An outdoor inspection robot carries its battery on the floor of a welded steel box. This part keeps the pack from sliding. A separate strap holds it down.

Datum: centre of the tray, on the floor's top face.
- Battery: 152 mm along the robot, 240 mm across, 200 mm high, 11 kg, lower edges rounded to 5 mm. It is lowered in from above.
- It rests on a foam frame with an outline of 146 × 234 mm, 15 mm wide and 6 mm thick, squeezed to 4 mm.
- Floor: 2.5 mm mild steel, which must stay watertight.
- Room: 83 mm each way along the robot, 128 mm each way across.
- Braking at 2.5 m/s² on a 15° ramp pushes the pack sideways with 55 N.
- 200 a year.

The floor must stay watertight, so I don't want screws through it. Mild steel can be welded to it directly, so the tray is 2 mm S235, laser-cut and folded.

Four lips stand 20 mm high and leave 1 mm round the battery on every side. The pack's underside sits 6 mm above the floor and its edge is rounded by 5 mm, so the lips meet 9 mm of flat side. They stop short of the corners, which lets all four fold from one flat blank. The shortest is 138 mm long. With 55 N at its top edge, 18 mm above the base, it sees 55 × 18 / 92 = 11 MPa.

The middle is cut out to 116 × 204 mm, exactly inside the foam frame. The foam keeps its full support, and the edge of this window is where the tray is welded to the floor.

The part in build123d (millimetres):

```python
"""Battery tray."""

from build123d import *

SHEET_T = 2
BATTERY = (152, 240, 200)
BATTERY_PAD_W = 15


def outline(points, r=0):
    """A flat polygon that faces +z, with round corners if r is given."""
    turn = sum(a[0] * b[1] - a[1] * b[0] for a, b in zip(points, [*points[1:], points[0]]))
    with BuildSketch() as sketch:
        Polygon(*(points if turn > 0 else points[::-1]), align=None)
        if r:
            fillet(sketch.vertices(), r)
    return sketch.sketch


def inset(points, by, closed=False):
    """The polyline moved to its left."""
    moved, count = [], len(points)
    for k, point in enumerate(map(Vector, points)):
        before = (point - Vector(points[k - 1])).normalized() if k or closed else None
        after = (Vector(points[(k + 1) % count]) - point).normalized() if k < count - 1 or closed else before
        before = after if before is None else before
        mitre = (before + after) / (1 + before.dot(after))
        moved.append((point.X - by * mitre.Y, point.Y + by * mitre.X))
    return moved


def folded(points, t, r=None):
    """The section of bent sheet. One face runs through the points; the metal lies to its left (right if t is negative)."""
    other, r = inset(points, t), r or abs(t)
    with BuildSketch() as section:
        add(outline([*points, *other[::-1]]))
        for a, b, c, across in zip(points, points[1:], points[2:], other[1:]):
            inward = ((b[0] - a[0]) * (c[1] - b[1]) - (b[1] - a[1]) * (c[0] - b[0])) * t > 0
            for corner, radius in ((b, r + abs(t) * inward), (across, r + abs(t) * (not inward))):
                fillet(section.vertices().sort_by_distance((*corner, 0))[0], radius)
    return section.sketch


def battery_window():
    with BuildSketch() as window:
        RectangleRounded(BATTERY[0] - 6 - 2 * BATTERY_PAD_W, BATTERY[1] - 6 - 2 * BATTERY_PAD_W, 8)
    return window.sketch


x, y = BATTERY[0] / 2 + 1 + SHEET_T, BATTERY[1] / 2 + 1 + SHEET_T
with BuildPart() as tray:
    extrude(Plane.XZ * folded([(-x, 20), (-x, 0), (x, 0), (x, 20)], SHEET_T), y - 2 * SHEET_T, both=True)
    extrude(Plane.YZ * folded([(-y, 20), (-y, 0), (y, 0), (y, 20)], SHEET_T), x - 10, both=True)
    extrude(battery_window(), SHEET_T, mode=Mode.SUBTRACT)  # welded to the floor round this window

result = tray.part
```
